The drive box of a steering motor needs a floor that seals to IP65; 3,000 a year. Heights count from the motor's flat top, x from the box's middle.

- Motor top: 56 mm wide, M4 threads at x -44, y ±18 and x 46.5, y ±22. Between x -39.5 and 28.5 it is a separate extrusion of less exact height, its long edges rounded to a 3 mm radius. From x -39.5 to the box's front end the housing is a 105 mm round with a 50.6 mm flat on top; 1.8 mm down it is already 56.6 mm wide.
- Leads rise at x 37.5 through a 17 x 44 mm rubber grommet, 1.5 thick. Their plug, 10 x 37 mm, must pass the floor after wiring. Then it sits 19.3 mm up at x 25, held by M3 screws at y ±14.5.
- Cover: 108 x 81 mm, 3 mm walls, rim 6.2 mm up. Its gasket, 1.5 thick, wants squeezing to 1.2. Stops inside the long walls end 15.2 mm up at x ±41.5. Its M3 screws come down to 6.2 mm at x ±47.8, y ±34.3.

Posts, bosses and walls on a thin floor suit die casting in A380; faces that seat, seal or guide are milled, all but the posts' tops, which stay as cast.

The floor is 3 mm thick inside a 5 mm rim, whose milled face squeezes the cover's gasket to 1.2 mm. Below, a 56.6 mm channel straddles the motor. A relief 0.5 mm deep clears the extrusion, so the base rests on the two end housings that hold its screws. Spot faces under the screw heads give sealing washers a flat seat.

Two long walls, 3 mm thick, rise to 15.2 mm. They keep the sealing face flat, guide the cover with 0.2 to 0.4 mm of play a side and meet its stops, so the screws can't crush the gasket. Bosses at their ends take the cover's M3 screws.

An 11 x 38 mm opening lets the wired plug through, and two posts then carry it at 19.3 mm. Under the opening a bed 1.2 mm deep squeezes the grommet by 0.3 mm. Posts and the walls' insides have 2.5 degrees of draft.

The model, in CadQuery:

```python
"""Controller base."""

from math import radians, tan
import cadquery as cq

OUTPUT_RING_AT = 36
RING_L = 32
ADAPTER_L = 20
SHIELD_L = 19
CASE_L = 68
INPUT_RING_AT = OUTPUT_RING_AT + RING_L
ADAPTER_AT = INPUT_RING_AT + RING_L
SHIELD_AT = ADAPTER_AT + ADAPTER_L
CASE_AT = SHIELD_AT + SHIELD_L
LEAD = 0.5
NOTCH_AT = 28
LONG_HOLE_D = 4.5
BOARD_T = 1.6
PASSAGE_AT = 216
BASE_SCREWS = [(134.5, 18), (225, 22)]
BOX_AT, BOX_L, BOX_W, BOX_R, WALL = 178.5, 108, 81, 4, 3
BASE_T, BASE_FLOOR, BASE_RIM, SKIRT_H, SKIRT_AT = 5, 3, 5, 1.5, NOTCH_AT + 0.3
BASE_RELIEF = (CASE_L + 1, 2 * NOTCH_AT - 2, 0.5)  # clears the extruded case, so that the base seats on shield and cap
GASKET_GAP = 1.2
BOSS_DRAFT = 4
COVER_SCREW_AT = (47.8, 34.3)
BASE_STOCK, BASE_DRAFT, COVER_THREAD_L, SPOT_D = 0.4, 2.5, 10, 8.5
STOP_Z = 9
UPSTAND_T, UPSTAND_PLAY, UPSTAND_STOCK = 3, 0.4, 0.3  # the base's long walls keep its sealing face flat, guide the cover and bear its stop ribs
UPSTAND = (BOX_L - 2 * (WALL + UPSTAND_PLAY), BOX_W - 2 * (WALL + UPSTAND_PLAY), 2.8)
UPSTAND_Z, SPOT_Z = BASE_T + GASKET_GAP + STOP_Z, BASE_FLOOR - BASE_STOCK
GASKET_WEB = 3
BASE_OPENING = (11, 38, 5)  # passes the wired phase plug
LEAD_GASKET = (BASE_OPENING[0] + 2 * GASKET_WEB, BASE_OPENING[1] + 2 * GASKET_WEB, BASE_OPENING[2] + GASKET_WEB)
GASKET_BED = (LEAD_GASKET[0] + 1, LEAD_GASKET[1] + 1, LEAD_GASKET[2] + 0.5)
POWER_Z = 38
PHASE_SOCKET = (10.6, 23.6, 12.8)
PHASE_AT = 203.5
PLUG_BODY_L = 10
PLUG_GAP = 0.5
POST_Y, POST_D, POST_THREAD_L = 14.5, 6.4, 8  # two posts on the base carry the plug
PLUG_Z = POWER_Z - BOARD_T - PHASE_SOCKET[2] - PLUG_GAP - PLUG_BODY_L
POST_Z = BASE_T + GASKET_GAP + PLUG_Z
PITCH = {3: 0.5, 4: 0.7, 5: 0.8, 6: 1, 8: 1.25, 10: 1.5}
TAP_DRILL = {3: 2.5, 4: 3.3, 5: 4.2, 6: 5, 8: 6.8, 10: 8.5}


def drilled_depth(m, thread):
    """A blind tapped hole is drilled three pitches deeper than its thread."""
    return thread + 3 * PITCH[m]


BASE_SCREW_POINTS = [(x - BOX_AT, s * y) for x, y in BASE_SCREWS for s in (1, -1)]
COVER_SCREW_POINTS = [(s * COVER_SCREW_AT[0], t * COVER_SCREW_AT[1]) for s in (1, -1) for t in (1, -1)]
POST_POINTS = [(PHASE_AT - BOX_AT, s * POST_Y) for s in (1, -1)]


def tapped_hole(m, thread):
    """What a drill, and a tap of size m after it, take away below z = 0."""
    r, depth = TAP_DRILL[m] / 2, drilled_depth(m, thread)
    points = [(0, 0), (m / 2, 0), (m / 2, -thread), (r, -thread), (r, -depth), (0, -depth - r * tan(radians(20)))]
    return cq.Workplane("XZ").polyline(points).close().revolve(360, (0, 0, 0), (0, 1, 0)).val()


def face_up(shape, z, points):
    """The shape, repeated at the points at height z."""
    return cq.Workplane(origin=(0, 0, z)).pushPoints(points).eachpoint(lambda loc: shape.moved(loc), True)


def lean(height, angle):
    return height * tan(radians(angle))


def rounded(length, width, radius):
    return cq.Sketch().rect(length, width).vertices().fillet(radius)


def drafted(length, width, radius, z0, z1, angle, at=(0, 0)):
    """A rounded block that narrows from z0 to z1 by its draft."""
    less = lean(abs(z1 - z0), angle)
    start = rounded(length, width, radius)
    end = rounded(length - 2 * less, width - 2 * less, radius - less).moved(cq.Location(cq.Vector(0, 0, z1 - z0)))
    return cq.Workplane(origin=(*at, z0)).placeSketch(start, end).loft(ruled=True)


def block(length, width, top, x=0):
    """A block of the base's thickness below the height top."""
    return cq.Workplane(origin=(x, 0, top - BASE_T)).box(length, width, BASE_T, centered=(True, True, False))


def base_casting():
    """The base as it is cast; stock stands in the channel that straddles the motor, on the sealing face, and on and round the upstands."""
    rim, top, foot = BASE_T + BASE_STOCK, UPSTAND_Z + BASE_STOCK, BASE_FLOOR - 1
    grown, boss_r, wall_t = lean(top - foot, BASE_DRAFT), UPSTAND[2] + UPSTAND_STOCK, UPSTAND_T + UPSTAND_STOCK
    tray = (
        drafted(BOX_L - 2 * BASE_RIM, BOX_W - 2 * BASE_RIM, 3, rim, BASE_FLOOR, 2 * BOSS_DRAFT)
        .faces("<Z").edges().fillet(0.6)
    )
    base = (
        drafted(BOX_L, BOX_W, BOX_R, rim, -SKIRT_H, 2)
        .cut(tray)
        .cut(block(BOX_L + 2, 2 * (SKIRT_AT - BASE_STOCK), -BASE_STOCK))
        .cut(block(*BASE_RELIEF, x=CASE_AT + CASE_L / 2 - BOX_AT))
    )
    for side in (1, -1):  # upstands and their bosses
        middle = (0, side * (UPSTAND[1] / 2 + UPSTAND_STOCK - wall_t / 2))
        base = base.union(drafted(2 * COVER_SCREW_AT[0], wall_t + 2 * grown, 1, foot, top, BASE_DRAFT, middle))
    boss = cq.Solid.makeCone(boss_r + grown + 0.1, boss_r + 0.1, top - foot)
    base = base.union(face_up(boss, foot, COVER_SCREW_POINTS))
    base = (
        base.edges("|X")
        .filter(lambda e: round(e.Center().z, 2) in (BASE_FLOOR, rim) and abs(e.Center().y) < BOX_W / 2 - 1)
        .fillet(0.8)
    )
    # the plug's posts
    post = cq.Solid.makeCone(POST_D / 2 + lean(POST_Z - foot, BASE_DRAFT), POST_D / 2, POST_Z - foot)
    post_x = PHASE_AT - BOX_AT
    return (
        base.union(face_up(post, foot, POST_POINTS))
        .edges("%CIRCLE")
        .edges(cq.selectors.BoxSelector(
            (post_x - 1, -POST_Y - 1, BASE_FLOOR - 0.01), (post_x + 1, POST_Y + 1, BASE_FLOOR + 0.01)
        ))
        .fillet(1)
    )


casting, cover_screw, plug_screw = base_casting(), tapped_hole(3, COVER_THREAD_L), tapped_hole(3, POST_THREAD_L)

# the sealing face, and the upstands' tops and outsides
milled = (
    cq.Workplane(origin=(0, 0, BASE_T))
    .placeSketch(rounded(*UPSTAND))
    .extrude(UPSTAND_Z - BASE_T)
    .faces(">Z").edges().chamfer(LEAD)
    .union(cq.Workplane().box(BOX_L + 2, BOX_W + 2, 2 * BASE_T))
    .union(cq.Workplane().pushPoints(POST_POINTS).circle(POST_D).extrude(POST_Z + 1))
)

# way of the plug and bed of the leads' gasket
passage = cq.Workplane(origin=(PASSAGE_AT - BOX_AT, 0, 0))
bed = passage.placeSketch(rounded(*GASKET_BED)).extrude(GASKET_GAP, combine=False)
opening = passage.placeSketch(rounded(*BASE_OPENING)).extrude(BASE_FLOOR, combine=False)

result = (
    casting.intersect(milled)
    .cut(block(BOX_L + 2, 2 * SKIRT_AT, 0))
    .cut(bed)
    .cut(opening)
    .copyWorkplane(cq.Workplane(origin=(0, 0, UPSTAND_Z)))
    .pushPoints(BASE_SCREW_POINTS)
    .cboreHole(LONG_HOLE_D, SPOT_D, UPSTAND_Z - SPOT_Z)
    .cut(face_up(cover_screw, UPSTAND_Z, COVER_SCREW_POINTS))
    .cut(face_up(plug_screw, POST_Z, POST_POINTS))
)
```
